Each of a pool robot's four scrubbing rollers is a hollow tube, open at its inner end. It needs a piece there that closes it and runs on the axle. The yearly need is 16,000.

Measure x along the axle from the robot's middle. The axle is 8 mm, stainless, and not driven. A plastic holder carries it up to x 8. The roller's tube starts at x 11; it is 78 mm outside and 73 mm inside, narrowing by 0.55 degrees a side. Its other end is driven and carried elsewhere, so no torque passes here. The roller turns at 40 rpm with 17 N on this end, and up to 75 N when the robot is set down hard. The tube must fill quickly when the robot sinks and empty when it is lifted. Sand gets everywhere, and nobody will grease it.

It runs ungreased on stainless steel in water, so I choose acetal, which needs no separate bush. With 16,000 a year a simple two-plate mould pays.

A 2.5 mm disc lies on the tube's end, with its face at x 8.5. That leaves 0.5 mm to the holder. The cap can therefore be a light push fit, as it has nowhere to go: its 10 mm spigot measures 73.08 mm for the 73 mm bore.

The hub reaches into the roller to x 23, so about 14 mm of bore surrounds the axle. Because of its draft it bears first on a narrow ring at x 11. Once 0.01 mm has worn off, that ring is 2 mm wide, and 75 N gives 75 / (8 x 2) = 4.7 MPa, far below the 60 MPa or so at which acetal yields. Further wear widens it. The bore is 8.3 mm at its tightest, loose enough for fine sand to wash through, and opens slightly inward for the mould's draft. Six 10 mm holes on a 27 mm radius let water in and out.

The part in build123d (millimetres):

```python
"""Core cap. Closes the inner end of the roller's tube and runs on the axle. z is the brief's x."""

import math
from build123d import *

DRAFT = 0.6  # degrees on mouldings
THIN = 2.5  # the disc, and the wall of the roller's tube
CORE_D = 78
CORE_FROM = 11
CORE_DRAIN_R = 27
SHAFT_D = 8
RUN = 0.3  # play of moulded bearings


def lean(length, angle=DRAFT):
    """How far a drafted face moves over a length."""
    return abs(length) * math.tan(math.radians(angle))


def turned(profile, mode=Mode.ADD):
    """A profile of (radius, z) corners, revolved about z."""
    add(Solid.revolve(Face(Wire.make_polygon([(r, 0, z) for r, z in profile])), 360, Axis.Z), mode=mode)


def boss(d, z0, z1, draft=DRAFT, mode=Mode.ADD):
    """A round boss, d across at its root z0."""
    turned([(0, z0), (d / 2, z0), (d / 2 - lean(z1 - z0, draft), z1), (0, z1)], mode)


def bore(d, z0, z1, draft=0):
    """A hole, d across at its mouth z0."""
    boss(d, z0, z1, draft, Mode.SUBTRACT)


r, seat, hole, face = CORE_D / 2, CORE_D / 2 - THIN + 0.04, (SHAFT_D + RUN) / 2, CORE_FROM - THIN
with BuildPart() as cap:
    turned([(hole + 0.5, face), (r - 0.06, face), (r, CORE_FROM), (seat, CORE_FROM), (seat - lean(9, 0.55), CORE_FROM + 9), (seat - 0.7, CORE_FROM + 10), (seat - 2, CORE_FROM + 10),
            (seat - 2.2, CORE_FROM), (hole + 2.7, CORE_FROM), (hole + 2.5, CORE_FROM + 12), (hole + lean(12), CORE_FROM + 12), (hole, CORE_FROM), (hole + lean(2), face + 0.5)])
    with PolarLocations(CORE_DRAIN_R, 6):
        bore(10, CORE_FROM, face)

result = cap.part
```
